A 390 g lithium pack, 138 x 46 x 26 mm, lies flat on the deck of a small weeding robot, and this part keeps it from sliding. From the pack's centre, the deck has M3 threads 77.5 mm out along the pack and 15 mm to each side; a separate strap crosses the middle, 20 mm wide and 54 mm between its legs, and needs the pack's top 29 mm above the deck. Van jolts of 3 g push the pack sideways with 11.5 N, the closed bay gets warm, and 20 parts are made a year.

Only sideways forces reach the walls, since the strap holds the pack down, so low ones are enough. They stand 11 mm above a 3 mm floor, which puts the pack's top at the required 29 mm. They are 2.5 mm thick and leave 0.5 mm round the pack, with a chamfer at the top to lead it in. Across the pack the tray is 52 mm wide, which leaves 1 mm to each leg of the strap.

The floor runs on 10 mm past each end wall to take two M3 screws, clear of the wall for a driver.

ASA keeps its shape in a warm bay, and printing needs no tooling for 20 a year. The tray stands on its floor in the printer, so nothing overhangs. Three openings of 34 x 30 mm take about 9 cm³ of plastic out of that floor.

CAD program (build123d, mm):

```python
"""Battery tray."""

from math import radians, tan
from build123d import *

CLEAR = {2.5: 2.9, 3: 3.4, 4: 4.5, 5: 5.5}  # clearance holes
BATTERY = (138, 46, 26)
TRAY_WALL, TRAY_FLOOR, TRAY_H, TRAY_PLAY, TRAY_EAR = 2.5, 3, 14, 0.5, 10
TRAY_SCREWS = [(x, y) for x in (-77.5, 77.5) for y in (-15, 15)]
HANGING = (Align.CENTER, Align.CENTER, Align.MAX)


def bore(d, depth, point=False):
    """Cuts a hole down from each current location, with or without the drill's point."""
    Cylinder(d / 2, depth, align=HANGING, mode=Mode.SUBTRACT)
    if point:
        with Locations((0, 0, -depth)):
            Cone(0, d / 2, d / 2 / tan(radians(59)), align=HANGING, mode=Mode.SUBTRACT)


room = (BATTERY[0] + 2 * TRAY_PLAY, BATTERY[1] + 2 * TRAY_PLAY)
with BuildPart() as tray:
    with BuildSketch():
        RectangleRounded(room[0] + 2 * (TRAY_WALL + TRAY_EAR), room[1] + 2 * TRAY_WALL, 4)
    extrude(amount=TRAY_FLOOR)
    with BuildSketch(Plane.XY.offset(TRAY_FLOOR)):
        RectangleRounded(room[0] + 2 * TRAY_WALL, room[1] + 2 * TRAY_WALL, 3)
        RectangleRounded(*room, 1, mode=Mode.SUBTRACT)
    extrude(amount=TRAY_H - TRAY_FLOOR)
    chamfer(tray.faces().sort_by(Axis.Z)[-1].inner_wires()[0].edges(), 0.8)
    with BuildSketch(), GridLocations(44, 0, 3, 1):
        RectangleRounded(34, 30, 5)
    extrude(amount=TRAY_FLOOR, mode=Mode.SUBTRACT)
    with Locations(*[(x, y, TRAY_FLOOR) for x, y in TRAY_SCREWS]):
        bore(CLEAR[3], TRAY_FLOOR)

result = tray.part
```
